A cutter's steel handle needs a hard, insulating layer under a soft grip, and the palm should be able to slide along the handle's back. Measured from the centre of the handle's mouth (X along, Y outward), the finished handle's inner and outer edges lie every 12 mm at −5.5/5.5, −6.5/6, −7.5/6.5, −8.5/6, −9.5/4.5, −11/2.5, −13.5/0, −16.5/−3, −20/−6, −22.5/−9 and −24/−12, and it is 14 to 18.8 mm wide and 121.5 mm long. The tang runs midway between them from X = 1.5 to 117.5, 9.2 mm high tapering to 8, and 11.2 mm wide, with 3 mm dimples, 0.6 deep, in both sides at X = 24, 36, 48 and 72. A soft hand guard covers X = 0 to 34, up to Y = 17 and 11.7 mm to each side. The hand squeezes with 300 N; 20,000 a year.

The tang is curved, so a stiff sleeve can't be slid on; I mould it round the steel. Polypropylene insulates, is smooth enough for the palm, and bonds to a soft grip of a matching grade.

The wall is 1.2 mm inside, 1.6 mm outside and 1.5 mm at the sides, and at least 2 mm of plastic closes the tang's end. The plastic fills the dimples at 24 and 36 mm, which keeps the sleeve from being pulled off. At 48 and 72 mm, pins in the mould hold the tang central against the melt; they leave 3.6 mm holes for the soft grip to fill.

Along the back, the sleeve rises to the handle's finished surface as a bare pad. At the front it swells into a core for the guard, at 0.82 of the guard's size, which leaves about 2 mm for the soft skin. Three slots from each side break this lump into ribs on a 3 mm web, so that it cools evenly.

The part in CadQuery (millimetres):

```python
"""Upper sleeve."""

from math import cos, radians, sin, tan
import cadquery as cq

DRAFT = 7
FLOOR_R = 0.5
GRIP_L, END_R, ROW_STEP, MOULD_DRAFT = 121.5, 3.5, 12, 1
UPPER_ROWS = [(-5.5, 5.5), (-6.5, 6), (-7.5, 6.5), (-8.5, 6), (-9.5, 4.5), (-11, 2.5), (-13.5, 0), (-16.5, -3), (-20, -6), (-22.5, -9), (-24, -12)]
GRIP_HALF_W = [7, 7.5, 8, 8.5, 8.8, 9, 9.2, 9.4, 9.4, 9.2, 8.8]
GUARD_RIM = [(0, -5.5), (16, -7.5), (28, -8.2), (34, -6), (34, 3.5), (23, 8), (14.5, 18.5), (6.5, 12.5), (0, 6)]
GUARD_FACE = [(0.5, -1.5), (15, -5), (23.5, -5.5), (26, -4), (26, -1), (20, 5), (15, 11), (8.5, 5.5), (0.5, 1)]
GUARD_RADII = [(0.5, 0.5), (30, 30), (8, 2), (2, 1), (2, 1), (10, 3), (4.5, 1.5), (12, 12), (0.5, 0.5)]  # on rim and face
GUARD_FLANK = [(0, 0), (5, 0.15), (8.5, 0.5), (12, 1)]  # height, and share of the way from rim to face
GUARD_ROOF, GUARD_LEAN = [(-1, 8), (14.5, 11), (24, 10.5), (35, 6)], 7  # the side's facets, which lean in toward the tip
SCOOP = (  # the facet behind the guard, for thumb or finger
    cq.Location((24.5, -0.5, 10.5))
    * cq.Location((0, 0, 0), (0, 0, 1), 37)
    * cq.Location((0, 0, 0), (1, 0, 0), -4)
    * cq.Location((0, 0, 0), (0, 1, 0), 38)
)
UPPER_PAD = [(30, 9), (33, 4.5), (50, 2), (77, -2.5), (82, -11.5), (124, -21.5), (124, 9)], [1, 4, 100, 9, 0.6, 1, 1]
TANG_FROM, TANG_L, TANG_H, TANG_HALF_W = 1.5, 117.5, (9.2, 8), 5.6
KEY_ROWS, DIMPLE_D, DIMPLE_DEPTH = (2, 3), 3, 0.6  # dimples in each side of a tang; the sleeve fills these and can't be pulled off
UPPER_STAYS = (4, 6)
STAY_D = 3.6
SLEEVE_FROM, SLEEVE_L, SLEEVE_WALL = 8, 119.5, (1.2, 1.6, 1.5)  # inner, outer and side wall
CORE_AT, CORE_SCALE = (15, 4, 0), 0.82  # the guard's hard core lies under about 2 mm of skin
CORE_FRONT = cq.Plane((SLEEVE_FROM, -2, 0), (0, 0, 1), (3, 1, 0))  # it begins further forward where the guard is high
CORE_SLOTS, CORE_SLOTS_AT, CORE_SLOT, CORE_PITCH, CORE_WEB = 3, (14.5, 12.2), (1.8, 12), 4.5, 3  # they core it out to ribs on a web
CORE_SLOT_R = 0.7


def rounded(points, radii):
    """A polygon with round corners."""
    points = [cq.Vector(p) for p in points]
    arcs = []
    for i, (p, r) in enumerate(zip(points, radii)):
        back = (points[i - 1] - p).normalized()
        ahead = (points[(i + 1) % len(points)] - p).normalized()
        half = back.getAngle(ahead) / 2
        inward = (back + ahead).normalized()
        arcs.append((p + back * (r / tan(half)), p + inward * (r / sin(half) - r), p + ahead * (r / tan(half))))
    edges = []
    for i, (start, mid, end) in enumerate(arcs):
        edges += [cq.Edge.makeLine(arcs[i - 1][2], start), cq.Edge.makeThreePointArc(start, mid, end)]
    return cq.Wire.assembleEdges(edges)


def oval(x, y0, y1, half_w, angle):
    """A full oval across X, whose halves lean in from the parting plane."""
    y, half, top = (y0 + y1) / 2, (y1 - y0) / 2, half_w * 16 / 15
    lean = half - top * tan(radians(angle))
    poles = [(-half, 0), (-lean, top), (-0.85 * lean, top), (0.85 * lean, top), (lean, top), (half, 0)]
    return cq.Wire.assembleEdges(
        [cq.Edge.makeBezier([cq.Vector(x, y + v, side * z) for v, z in poles]) for side in (1, -1)]
    )


def bar(rows, start, end, angle):
    """A smooth bar through rows (y0, y1, half width), cut square at its start and rounded at its end."""
    curve = cq.Edge.makeSpline([cq.Vector(*row) for row in rows], parameters=[i * ROW_STEP for i in range(len(rows))])
    end_r = END_R * (rows[-1][1] - rows[-1][0]) / ROW_STEP

    def at(x, shut=0):
        y0, y1, half_w = curve.positionAt(x, mode="parameter").toTuple()
        return oval(x, y0 + shut * end_r, y1 - shut * end_r, half_w * (1 - 0.7 * shut), angle)

    body = cq.Solid.makeLoft([at(start + (end - end_r - start) * i / 24) for i in range(25)])
    cap = cq.Solid.makeLoft([at(end - end_r * (1 - sin(radians(a))), 1 - cos(radians(a))) for a in (0, 30, 60, 90)])
    return cq.Workplane(obj=body).union(cq.Workplane(obj=cap))


def tang_rows(rows, inner=0, outer=0, side=0):
    """The tang follows the middle of its grip and tapers toward the end; walls may be added round it."""
    heights = [TANG_H[0] + (TANG_H[1] - TANG_H[0]) * i / (len(rows) - 1) for i in range(len(rows))]
    return [((a + b - h) / 2 - inner, (a + b + h) / 2 + outer, TANG_HALF_W + side) for (a, b), h in zip(rows, heights)]


def on_rows(rows, numbers):
    return [(i * ROW_STEP, sum(rows[i]) / 2) for i in numbers]


def tang(rows, stays):
    above = 0.1
    dimples = (
        cq.Workplane("XY", origin=(0, 0, TANG_HALF_W + above))
        .pushPoints(on_rows(rows, KEY_ROWS + stays))
        .circle(DIMPLE_D / 2)
        .extrude(-DIMPLE_DEPTH - above, taper=2 * DRAFT)
        .faces("<Z")
        .edges()
        .fillet(FLOOR_R)
    )
    return bar(tang_rows(rows), TANG_FROM, TANG_L, DRAFT).cut(dimples).cut(dimples.mirror("XY"))


def guard():
    """The wedge that keeps the hand off the head: a rounded rim and a faceted side."""
    sections = [
        rounded(
            [cq.Vector(a) * (1 - share) + cq.Vector(b) * share for a, b in zip(GUARD_RIM, GUARD_FACE)],
            [a * (1 - share) + b * share for a, b in GUARD_RADII],
        ).translate(cq.Vector(0, 0, z))
        for z, share in GUARD_FLANK
    ]
    lean = radians(GUARD_LEAN)
    roof = (
        cq.Workplane(cq.Plane((0, 0, 0), (1, 0, 0), (0, -cos(lean), sin(lean))))
        .workplane(offset=-25)
        .polyline([*GUARD_ROOF, (GUARD_ROOF[-1][0], 15), (GUARD_ROOF[0][0], 15)])
        .close()
        .extrude(50)
    )
    scoop = cq.Workplane(cq.Plane(SCOOP)).rect(100, 100).extrude(50)
    return cq.Workplane(obj=cq.Solid.makeLoft(sections)).cut(roof).cut(scoop).mirror("XY", union=True)


def shank(rows):
    return bar([(*row, w) for row, w in zip(rows, GRIP_HALF_W)], ROW_STEP, GRIP_L, MOULD_DRAFT)


def guard_core():
    depth = GUARD_FLANK[-1][0]
    slots = (
        cq.Workplane("XY", origin=(*CORE_SLOTS_AT, CORE_WEB / 2 + depth))
        .rarray(CORE_PITCH, 1, CORE_SLOTS, 1)
        .rect(CORE_SLOT[0] - 2 * CORE_SLOT_R, CORE_SLOT[1] - 2 * CORE_SLOT_R)
        .offset2D(CORE_SLOT_R)
        .extrude(-depth, taper=MOULD_DRAFT)
    )
    core = guard().val().scale(CORE_SCALE).translate(cq.Vector(*CORE_AT) * (1 - CORE_SCALE))
    behind = cq.Workplane(CORE_FRONT).rect(100, 100).extrude(-50)
    return cq.Workplane(obj=core).cut(behind).cut(slots).cut(slots.mirror("XY"))


def sheath(rows, stays):
    # the buried part of a hard sleeve
    holes = cq.Workplane("XY", origin=(0, 0, -20)).pushPoints(on_rows(rows, stays)).circle(STAY_D / 2).extrude(40)
    return guard_core().union(bar(tang_rows(rows, *SLEEVE_WALL), SLEEVE_FROM, SLEEVE_L, MOULD_DRAFT)).cut(holes)


def pad_zone(pad):
    return (
        cq.Workplane(obj=rounded(*pad))
        .toPending()
        .extrude(max(GRIP_HALF_W) + 2, taper=2 * MOULD_DRAFT)
        .mirror("XY", union=True)
    )


def sleeve_body(rows, pad, stays):
    return shank(rows).intersect(pad_zone(pad)).union(sheath(rows, stays))


rows = UPPER_ROWS
pad = UPPER_PAD
stays = UPPER_STAYS

result = sleeve_body(rows, pad, stays).cut(tang(rows, stays))
```
